- Hub of one of two drive wheels that sit back to back on a common shaft, under a driverless vehicle.
- Datum: the plane between the two hubs, z outward along the axis.
- Shaft: 45 mm seat. A 14 mm wide key, 50 long with round ends, is centred on z 0, serves both hubs and stands 3.5 mm out of the shaft.
- The twin hub bears at z 0. A 50 mm spacer clamps this one at z 30.
- Tyre: polyurethane on a steel band, bore 200, outside 250, width 75, pressed on from the outer side. It must not creep inward.
- A fixed bearing cheek begins at z 88.
- Load 7.9 kN, or 15.8 kN when this wheel alone stands on a ridge; peak torque 225 N m, or 450 N m when alone.
- 40 a year.

The press-on tyre sets the rim. Its seat is 200.08 mm across and knurled, so that the band grips, and a 208 mm lip, 4 mm wide, stops the tyre on the inner side. The rim ends at z 80, 1 mm past the tyre and 8 mm short of the cheek.

The web is 30 mm thick and lies at the inner end, where shaft seat and spacer want it. Outside the web the hub is hollow to 176 mm, which saves about 9 kg and leaves a 12 mm rim.

Half the key's straight part, 18 mm, works in each hub. At 225 N m the flank carries 10 kN on 18 x 3.5 mm, or 159 MPa, which C45 takes. With this wheel alone on a ridge it is twice that, about the yield point, which I accept only for rare peaks.

Rim and bore are turned in one chucking so that the tyre runs true. The keyway is broached, and the hub blackened.

The part in CadQuery (millimetres):

```python
"""Wheel hub."""

import cadquery as cq

RIM_D = 200
RIM_T = 12
HUB_W = 80
HUB_WEB = 30
RIM_SEAT, RIM_LIP_D, RIM_LIP = 200.08, 208, 4  # the seat is knurled, which raises it by another 0.3
HUB_BORE, WHEEL_KEY, WHEEL_KEY_SEAT = 45, (50, 14, 9), 5.5  # key DIN 6885


def turned(*outline):
    """Revolves an outline of (diameter, z) corners about z."""
    return cq.Workplane("XZ").polyline([(d / 2, z) for d, z in outline]).close().revolve(360, (0, 0), (0, 1))


def keyway_top(bore, key, seat):
    """How far a hub's keyway reaches from the axis."""
    return bore / 2 + key[2] - seat + 0.3


def broach(bore, key, seat, length):
    return cq.Workplane("XY").box(keyway_top(bore, key, seat), key[1], length, centered=(False, True, False))


rim, inside = RIM_SEAT, RIM_D - 2 * RIM_T
hub = turned((HUB_BORE + 2, 0), (RIM_LIP_D - 2, 0), (RIM_LIP_D, 1), (RIM_LIP_D, RIM_LIP), (rim, RIM_LIP), (rim, HUB_W - 1), (rim - 2, HUB_W), (inside, HUB_W), (inside, HUB_WEB),
             (HUB_BORE + 2, HUB_WEB), (HUB_BORE, HUB_WEB - 1), (HUB_BORE, 1))
hub = hub.cut(broach(HUB_BORE, WHEEL_KEY, WHEEL_KEY_SEAT, HUB_WEB))

result = hub
```
